- Job: one upright side of a square table-top picture frame, 160 mm outside. It holds the glazing's edge and carries one side of a folding stand.
- Datum: the rail's back, its outer side and the middle of its length.
- Glazing: two glass panes 136.5 mm square with a 0.3 mm print between them, centred 80 mm from the outer side. Each pane is 2 mm thick, at most 2.2. The stack goes in from behind, must not stand above the back, and needs 1 to 2 mm of play in all.
- The print's edge is 29 mm from the outer side; at least 10 mm beside it stays see-through.
- Ends: each meets another rail of the same outline at a right angle.
- Two clip screws, ST2.2, 8 mm deep: 50 mm above and below the middle, 4 mm in.
- Two stand screws, ST2.2, 8.1 mm deep: 5.5 and 27.5 mm above the middle, 7.5 mm in. The stand pulls rearward with 39 N.
- Black, with a fine lengthwise grain. Dry rooms.
- 60,000 a year.

Glass, grain and outline all run the full length, so one extruded section in black foamed polystyrene does the work: 15.5 mm wide and 14 deep.

The rebate is 4.8 mm deep. That sinks the 4.3 mm stack by 0.5 mm and still takes two 2.2 mm panes. Its wall stands 11 mm from the outer side and the centred pane's edge 11.75 mm, which gives 0.75 mm of play at this side. The ledge laps the pane by 3.75 mm. The rail leaves 13.5 mm clear beside the print.

The ends are sawn at 45 degrees, so the section and its grain, 0.08 mm deep, meet those of the next rail. The front edges are rounded to 1 mm.

Four pilot holes of 1.7 mm, drilled 9.5 mm deep, suit the ST2.2 threads and leave 4.5 mm under the face. The stand's holes keep 2.65 mm of wall toward the rebate, and the clips' holes about 3 mm toward the outer side.

The model, in FreeCAD:

```python
"""Left rail."""

import FreeCAD as App
import Part
from FreeCAD import Vector

SIZE = 160
RAIL_W, RAIL_D = 15.5, 14
FACE_R, BACK_R = 1, 0.5
REBATE_W = 4.5
GRAIN_W, GRAIN_D = 0.7, 0.08
GRAIN = (1.5, 3, 5.5, 7, 9, 10.5, 12.5)
GLASS_T, PRINT_T = 2, 0.3
GLASS_SUNK = 0.5  # below the rails' backs, so that the thickest panes (2.2) don't stand in the clips' way
REBATE_D = 2 * GLASS_T + PRINT_T + GLASS_SUNK
PILOT_D = 1.7
PILOT_DEPTH = 9.5
CLIP_PITCH, CLIP_INSET = 100, 4
PLATE_PITCH = 22
PLATE_SCREW_INSET = 7.5  # a driver of 6 mm passes beside the stand's wire leg
PIVOT_UP = 16.5


def pilots(up):
    """Screw places on the back of a side rail; up is +1 or -1, the way along X to the frame's top."""
    clips = [(s * CLIP_PITCH / 2, CLIP_INSET) for s in (1, -1)]
    return clips + [(up * PIVOT_UP + s * PLATE_PITCH / 2, PLATE_SCREW_INSET) for s in (1, -1)]


def prism(points, direction):
    """Closed outline through the points, extruded."""
    return Part.Face(Part.makePolygon(points + points[:1])).extrude(direction)


def make_grain():
    """Grooves along X."""
    w = GRAIN_W / 2
    outlines = []
    for at in GRAIN:  # on the face and on both walls
        y = RAIL_W - at - FACE_R
        outlines += [
            [(y - w, -RAIL_D), (y + w, -RAIL_D), (y, GRAIN_D - RAIL_D)],
            [(0, -at - w), (0, -at + w), (GRAIN_D, -at)],
            [(RAIL_W, -at - w), (RAIL_W, -at + w), (RAIL_W - GRAIN_D, -at)],
        ]
    return [
        prism([Vector(-SIZE / 2, y, z) for y, z in outline], Vector(SIZE, 0, 0))
        for outline in outlines
    ]


def make_rail():
    """Mitred length of moulding along X, its outer edge on y = 0 and its back on z = 0."""
    rebate = Part.makeBox(
        SIZE, REBATE_W, REBATE_D, Vector(-SIZE / 2, RAIL_W - REBATE_W, -REBATE_D)
    )
    mitred = prism(
        [
            Vector(-SIZE / 2, 0, 0),
            Vector(SIZE / 2, 0, 0),
            Vector(SIZE / 2 - RAIL_W, RAIL_W, 0),
            Vector(RAIL_W - SIZE / 2, RAIL_W, 0),
        ],
        Vector(0, 0, -RAIL_D),
    )
    rail = Part.makeBox(SIZE, RAIL_W, RAIL_D, Vector(-SIZE / 2, 0, -RAIL_D))
    face_edges = [
        e for e in rail.Edges
        if abs(e.CenterOfMass.x) < 1e-6 and abs(e.CenterOfMass.z + RAIL_D) < 1e-6
    ]
    rail = rail.makeFillet(FACE_R, face_edges)
    back_edges = [e for e in rail.Edges if e.CenterOfMass.Length < 1e-6]
    rail = rail.makeFillet(BACK_R, back_edges)
    return rail.cut(rebate).cut(make_grain()).common(mitred)


up = 1

holes = [
    Part.makeCylinder(PILOT_D / 2, PILOT_DEPTH, Vector(x, y, 0), Vector(0, 0, -1))
    for x, y in pilots(up)
]

result = make_rail().cut(holes).removeSplitter()
Part.show(result)
```
